- Removable hand crank for a pasta machine with three like sockets, 102, 132 and 139 mm above the table.
- Datum: the mouth of the lowest socket; outward is positive.
- Socket: 8.2 mm bore, 18 mm deep, with a keyway 10.8 mm across and 3.6 mm wide that ends blind at 15.4 mm. The ends of the keyway stop the crank.
- The machine's base reaches +12 mm, the table's edge +17 mm. The crank may swing below the table top beyond that.
- Grip: 78 mm long, spins on a straight 8 mm rod that reaches 73 mm into it; kept by a push-on washer.
- Torque: 4.5 N m, with 50 N at most from the hand.
- Plugged in and pulled out by hand; damp, floury hands.
- 100,000 a year.

The hand limit asks for a throw of at least 90 mm; 106 mm gives 42 N. One 8 mm rod of S355 can be socket tip, arm and grip axle, so the crank is upset at its tip, bent twice to one radius of 14 mm, and chromed.

The rod runs straight past the table's edge before it bends. The arm then leans outward at 65° to the axis, so the grip is well outside the table when it dips below the top.

The hand pushes about 135 mm beyond the socket's mouth: 42 × 135 / 50 = 113 MPa in bending, and 137 MPa with torsion added.

At the tip, two keys 3.4 mm thick span 10.6 mm and run 11 mm back. Their outer corners are rounded to that span, so they bear on about 1.3 × 9.8 = 13 mm² each, 4.4 mm off the axis: near 40 MPa. A tapered nose, 7 mm at its end, finds the bore and meets the keyway's blind ends, and the keys finish 5 mm inside the mouth.

The model, in FreeCAD:

```python
"""Crank. The tip lies at the origin, the rod runs along -Z and the arm toward +X. The keys bear flat on the keyways, and end inside the socket."""

import FreeCAD as App
import Part
from FreeCAD import Vector
from math import cos, radians, sin, tan

CRANK_D = 8
CRANK_THROW = 106
CRANK_BEND = 65
CRANK_R = 14
CRANK_NOSE, CRANK_NECK, CRANK_HANDLE = 7, 49, 87
CRANK_KNEE = CRANK_NECK + CRANK_THROW / tan(radians(CRANK_BEND))
KEY_L, KEY_SPAN, KEY_T, KEY_ROOT, DENT_R = 11, 10.6, 3.4, 3.7, 2.5  # the two pinched keys are upset and trimmed
DENT_AT = KEY_ROOT, KEY_T / 2 + DENT_R

key_end = Vector(0, 0, -KEY_L)
dents = [
    Part.makeCylinder(DENT_R, KEY_L, key_end + Vector(x, y, 0))
    for x in (-DENT_AT[0], DENT_AT[0])
    for y in (-DENT_AT[1], DENT_AT[1])
]
# overlong, trimmed to KEY_SPAN by the turned envelope
keys = Part.makeBox(KEY_SPAN + 2, KEY_T, KEY_L, Vector(-KEY_SPAN / 2 - 1, -KEY_T / 2, -KEY_L))
nose_h = (KEY_SPAN - CRANK_NOSE) / 2
envelope = Part.makeCylinder(KEY_SPAN / 2, KEY_L - nose_h, key_end).fuse(
    Part.makeCone(KEY_SPAN / 2, CRANK_NOSE / 2, nose_h, Vector(0, 0, -nose_h))
)
tip = Part.makeCylinder(CRANK_D / 2, KEY_L, key_end).cut(dents).fuse(keys).common(envelope)

# each bend starts and ends this far from its corner
bend_t = CRANK_R * tan(radians(CRANK_BEND / 2))
bend_x, bend_z = bend_t * sin(radians(CRANK_BEND)), bend_t * cos(radians(CRANK_BEND))
# the middle of each bend, from its corner
mid_x = CRANK_R * (1 - cos(radians(CRANK_BEND / 2)))
mid_z = bend_t - CRANK_R * sin(radians(CRANK_BEND / 2))

neck_start = Vector(0, 0, -CRANK_NECK + bend_t)
neck_mid = Vector(mid_x, 0, -CRANK_NECK + mid_z)
neck_end = Vector(bend_x, 0, -CRANK_NECK - bend_z)
knee_start = Vector(CRANK_THROW - bend_x, 0, -CRANK_KNEE + bend_z)
knee_mid = Vector(CRANK_THROW - mid_x, 0, -CRANK_KNEE - mid_z)
knee_end = Vector(CRANK_THROW, 0, -CRANK_KNEE - bend_t)
handle_end = Vector(CRANK_THROW, 0, -CRANK_KNEE - CRANK_HANDLE)

path = Part.Wire([
    Part.LineSegment(key_end, neck_start).toShape(),
    Part.Arc(neck_start, neck_mid, neck_end).toShape(),
    Part.LineSegment(neck_end, knee_start).toShape(),
    Part.Arc(knee_start, knee_mid, knee_end).toShape(),
    Part.LineSegment(knee_end, handle_end).toShape(),
])
profile = Part.Wire(Part.makeCircle(CRANK_D / 2, key_end))
rod = path.makePipeShell([profile], True, False)
bottom = min(rod.Faces, key=lambda face: face.CenterOfMass.z)
crank = rod.makeChamfer(0.5, bottom.Edges).fuse(tip).removeSplitter()

result = crank
Part.show(result)
```
